- Job: the fixed side of a robot's gripping hand. A moving thumb presses a soft 65 mm ball, or small objects, against it.
- Datum: the elbow axis, and the middle plane between the forearm's two shells.
- Forearm: the shells' inner seats lie 13.5 mm to each side of that plane. Each has two pockets, 3.5 x 6.1 mm and more than 4 mm deep, 12 mm outward of the arm's centreline and 57 and 81 mm from the elbow.
- Rubber pads to carry: three at the tips, 6 x 19 mm and 10 mm apart, and one of 26 x 8 mm at the palm.
- Thumb: meets the pads about 128 mm from the elbow.
- Load: the elbow's stall torque of 1.67 N m at the tips, 13 N.
- Indoors; 4,000 a year.

Three fingers that never move can be one moulding. It is a strip of ABS, 27 mm wide and 3.4 mm thick, slit into three fingers of 7 mm only over the last 15 mm or so.

Four tenons, 6 mm wide and 4 mm long, drop into the shells' pockets, so closing the forearm locks the hand without screws. With 13 N at 129 mm, the nearer row takes 13 x 72 / 24 = 39 N. Each tenon then bends under 19.5 N at 2 mm: 39 / 11.6 = 3.4 MPa. Where the strip leaves that row it sees 13 x 48 = 624 N mm, or 12 MPa, well within ABS.

The strip kinks inward by 2.5 mm before the palm, runs back out by 3.5 mm under the palm's pad, then turns inward by 10.5 mm over the last 17 mm to hook round the ball. That last stretch is 20 mm long, for the 19 mm pads. The slits run through the thickness, so the mould opens that way and needs no slides for them.

The part in CadQuery (millimetres):

```python
"""Fingers. Three fixed fingers; four tenons hold their long root between the forearm's shells."""

import cadquery as cq

FINGER_LINE, FINGER_T, FINGER_W, FINGER_PITCH = [(12, 52), (12, 92), (9.5, 100), (13, 112), (2.5, 129)], 3.4, 7, 10
FINGER_TENONS, TENON_W, TENON_L = [(12, 57), (12, 81)], 6, 4
PALM_W = 2 * FINGER_PITCH + FINGER_W


def band(line, thickness, radius, tip):
    """The corners (x, y, radius) of a strip bent along its middle line; radius is the inner one, tip rounds the ends."""
    points, sides = [cq.Vector(*p) for p in line], ([], [])
    ways = [(b - a).normalized() for a, b in zip(points, points[1:])]
    for k, here in enumerate(points):
        a, b = ways[max(k - 1, 0)], ways[min(k, len(ways) - 1)]
        across = cq.Vector(0, 0, 1).cross(a + b) * (thickness / 2 / (1 + a.dot(b)))
        for side, sign in zip(sides, (-1, 1)):
            spot = here + across * sign
            outer = a.cross(b).z * sign < 0
            side.append((spot.x, spot.y, radius + thickness * outer if 0 < k < len(ways) else tip))
    return sides[0] + sides[1][::-1]


corners = band([(y, x) for x, y in FINGER_LINE], FINGER_T, 2, 1.2)
part = (
    cq.Workplane("YZ", origin=(-PALM_W / 2, 0, 0))
    .polyline([(y, z) for y, z, _ in corners])
    .close()
    .extrude(PALM_W)
)
for y, z, radius in corners:
    part = part.edges(cq.selectors.NearestToPointSelector((0, y, z))).fillet(radius)

gap = (FINGER_PITCH - FINGER_W) / 2
for s in (-1, 1):
    window = (
        cq.Workplane("XY")
        .center(s * FINGER_PITCH / 2, (114.5 + 140) / 2)
        .rect(2 * gap, 140 - 114.5)
        .extrude(20)
        .edges("|Z")
        .fillet(gap - 0.1)
    )
    part = part.cut(window)

for z, y in FINGER_TENONS:
    tenon = cq.Workplane("XY").box(PALM_W + 2 * TENON_L, TENON_W, FINGER_T).edges("|Z").fillet(0.8)
    part = part.union(tenon.translate((0, y, z)))

result = part
```
